Behind a servo motor's rear bearing sits an optical encoder, and this piece is the floor it stands on. It also closes the bearing's seat: a wave washer, 25.6 mm outside and 20.6 mm inside, pushes on it with up to 50 N and needs 1.4 mm of height behind the outer ring. The detector board lies 3.3 mm behind that ring. The part drops into a well in the cast bracket, 45.3 mm round but indented by arcs of 6.3 mm radius about the encoder cover's screws at (±17.5, ±17.5), and its corners are rounded to 2.5 mm.

A 12 mm hub turns through the middle. Two bosses 4.9 mm across come down at (±19.8, 0), and a row of soldered pins, about 9 mm long, at y = -19.5. M2 threads in the bracket lie at 20.3 mm radius, at 90, 202 and 338 degrees, and at (±8.4, -18.3) for the board's own screws. The motor's stray field should not reach the encoder. 60,000 a year.

The stray field decides the material: a steel plate screens the encoder, where aluminium or plastic would let the field through. The same plate is stiff enough to seat the washer. It is blanked from DC01 and zinc-plated.

The thickness follows from the stack: 3.3 mm to the board less 1.4 mm for the washer leaves 1.9 mm.

The outline follows the well with 0.15 mm of play. Since the well is indented, it centres the plate and sets its angle without dowels. Slots 5.3 mm wide, open to the rim, let the two bosses through to the bracket, and a notch 11.2 mm wide keeps the soldered pins off the steel.

The 17 mm hole clears the hub by 2.5 mm and stays inside the washer's 20.6 mm, so the washer rests on its full width. Five 2.2 mm holes pass the M2 screws. They lie close to the rim, so they are drilled after blanking.

The part in FreeCAD (millimetres):

```python
"""Encoder base. It carries the encoder, screens it from the motor's field, and is the wave washer's seat.

z = 0 is the face on the washer, 1.4 behind the bearing's outer ring, and z runs toward the detector board.
A name that ends in _AT is a distance behind the motor's mounting face.
"""

import math
import FreeCAD as App
import Part
from FreeCAD import Vector

ENCODER_AT = 61.5
CLEAR = {2: 2.2, 2.5: 2.9, 3: 3.4}
REAR_BEARING, REAR_BEARING_AT = (10, 26, 8, 15.1), 50.2
WAVE_HIGH = 1.4
WAVE_AT = REAR_BEARING_AT + REAR_BEARING[2]
BASE_AT = WAVE_AT + WAVE_HIGH
BASE_T = round(ENCODER_AT - BASE_AT, 2)
COVER_SCREWS = [(x, y) for x in (-17.5, 17.5) for y in (-17.5, 17.5)]
WELL_D, WELL_LOBE_R, WELL_CORNER = 45.3, 6.3, 2.5  # the well for the encoder base
BASE_PLAY, BASE_HOLE, PIN_NOTCH = 0.15, 17, (11.2, 17.6)
BASE_SCREW_R, BASE_SCREW_ANGLES = 20.3, (90, 202, 338)
HOLDER_BOSS_D = 4.9
HOLDER_PLAY = 0.2
HOLDER_SCREWS = [(-19.8, 0), (19.8, 0)]
DETECTOR_SCREWS = [(-8.4, -18.3), (8.4, -18.3)]


def polar(radius, degrees):
    return radius * math.cos(math.radians(degrees)), radius * math.sin(math.radians(degrees))


BASE_SCREWS = [polar(BASE_SCREW_R, angle) for angle in BASE_SCREW_ANGLES]


def lobed(radius, lobe):
    """A disc that passes inside the cover's four screws."""
    lobes = []
    for x, y in COVER_SCREWS:
        cylinder = Part.makeCylinder(lobe, BASE_T)
        # the cylinder's seam points outward, clear of the disc
        turn = App.Rotation(Vector(0, 0, 1), math.degrees(math.atan2(y, x)))
        cylinder.Placement = App.Placement(Vector(x, y, 0), turn)
        lobes.append(cylinder)
    return Part.makeCylinder(radius, BASE_T).cut(lobes)


def holder_notch(x, y):
    r = HOLDER_BOSS_D / 2 + HOLDER_PLAY
    inner = x - math.copysign(r, x)
    outer = x + math.copysign(WELL_D / 4, x)
    a, b = Vector(x, y - r, 0), Vector(x, y + r, 0)
    c, d = Vector(outer, y + r, 0), Vector(outer, y - r, 0)
    wire = Part.Wire([
        Part.Arc(a, Vector(inner, y, 0), b).toShape(),
        Part.LineSegment(b, c).toShape(),
        Part.LineSegment(c, d).toShape(),
        Part.LineSegment(d, a).toShape(),
    ])
    return Part.Face(wire).extrude(Vector(0, 0, BASE_T))


def pin_notch():
    width, top = PIN_NOTCH
    box = Part.makeBox(width, WELL_D, BASE_T, Vector(-width / 2, -top - WELL_D, 0))
    corners = [e for e in box.Edges
               if abs(e.CenterOfMass.z - BASE_T / 2) < 0.01 and abs(e.CenterOfMass.y + top) < 0.01
               and abs(e.CenterOfMass.x) > width / 2 - 0.01]
    return box.makeFillet(1, corners)


def rim_edges(shape, radius):
    """The upright edges on the rim."""
    return [e for e in shape.Edges
            if abs(e.CenterOfMass.z - BASE_T / 2) < 0.01
            and math.hypot(e.CenterOfMass.x, e.CenterOfMass.y) > radius - 0.01]


def at_notch(edge):
    return min(abs(edge.CenterOfMass.x), abs(edge.CenterOfMass.y)) < PIN_NOTCH[0] / 2 + 0.01


def base_plate():
    """Notches take the holder's two bosses and the header's pins."""
    radius = WELL_D / 2 - BASE_PLAY
    plate = lobed(radius, WELL_LOBE_R + BASE_PLAY)
    plate = plate.cut([holder_notch(x, y) for x, y in HOLDER_SCREWS] + [pin_notch()])
    plate = plate.makeFillet(WELL_CORNER - BASE_PLAY, [e for e in rim_edges(plate, radius) if not at_notch(e)])
    return plate.makeFillet(1, [e for e in rim_edges(plate, radius) if at_notch(e)])


holes = [Part.makeCylinder(BASE_HOLE / 2, BASE_T)]
for x, y in BASE_SCREWS + DETECTOR_SCREWS:
    holes.append(Part.makeCylinder(CLEAR[2] / 2, BASE_T, Vector(x, y, 0)))

result = base_plate().cut(holes)
Part.show(result)
```
